I need the lid that carries the LED at the top of a microscope's lamp. It closes a finned aluminium housing, a tube of 52 mm outside and 36 mm bore. The housing's rim has two M3 threads, 6 mm deep, 22 mm either side of the axis.

The LED sits on a round board, 24 mm across and 1.6 thick, with two M2.5 screws 9.5 mm either side of the axis on the same line. Its mounting face must lie 2.5 mm below the rim, facing down and centred. It gives off up to 9 W, which has to reach the housing. Two leads go out upwards through a rubber sleeve grommet made for a 5 mm hole. The LED must come out for replacement without disturbing the lens below. There is 42.7 mm free above the rim. We need 400 a year.

The lid is both the LED's mount and its path for heat, so it is solid 6061 aluminium, turned and then drilled. A 35.9 mm plug enters the 36 mm bore by 2.5 mm, which centres the LED and sets its height in one step.

The flange above is 52 mm across, like the housing, and 7.5 mm thick. Carrying 9 W outward from the board's edge to the rim costs under 1 K (9 × ln(22/12) / (2π × 167 × 0.0075)), so a thicker lid would gain nothing.

Two 3.4 mm holes take M3 screws from above; taking them out frees lid and LED together. The LED's own M2.5 holes run right through, which spares tapping blind ones. The 5 mm lead hole is 14 mm off axis, at the board's edge and still inside the plug. The lid is anodised black.

The model, in CadQuery:

```python
"""Lamp lid, the way up that it is fitted. z = 0 is the LED's mounting face; the housing's rim is at z = 2.5.
LED_Z and LAMP_H are the heights of that face and of the rim above the housing's foot."""

import cadquery as cq

CLEAR = {2.5: 2.9, 3: 3.4, 4: 4.5, 6: 6.6}  # screw clearance holes


def pairs(*places):
    return [(side * x, *rest) for x, *rest in places for side in (-1, 1)]


LIGHT_D = 36
LED_HOLES = pairs((9.5, 0))
LED_Z = 40
WIRE_Y = 14
WIRE_D = 5
LAMP_D = 52
LAMP_H = 42.5
LAMP_LID_T = 10
LAMP_LID_HOLES = pairs((22, 0))

lid = (
    cq.Workplane("XY")
    .circle((LIGHT_D - 0.1) / 2)
    .extrude(LAMP_H - LED_Z)
    .faces(">Z")
    .workplane()
    .circle(LAMP_D / 2)
    .extrude(LAMP_LID_T - (LAMP_H - LED_Z))
    .faces(">Z")
    .edges()
    .chamfer(0.5)
)

for d, places in ((CLEAR[3], LAMP_LID_HOLES), (2.5, LED_HOLES), (WIRE_D, [(0, WIRE_Y)])):
    lid = lid.faces(">Z").workplane(origin=(0, 0, 0)).pushPoints(places).hole(d)

result = lid
```
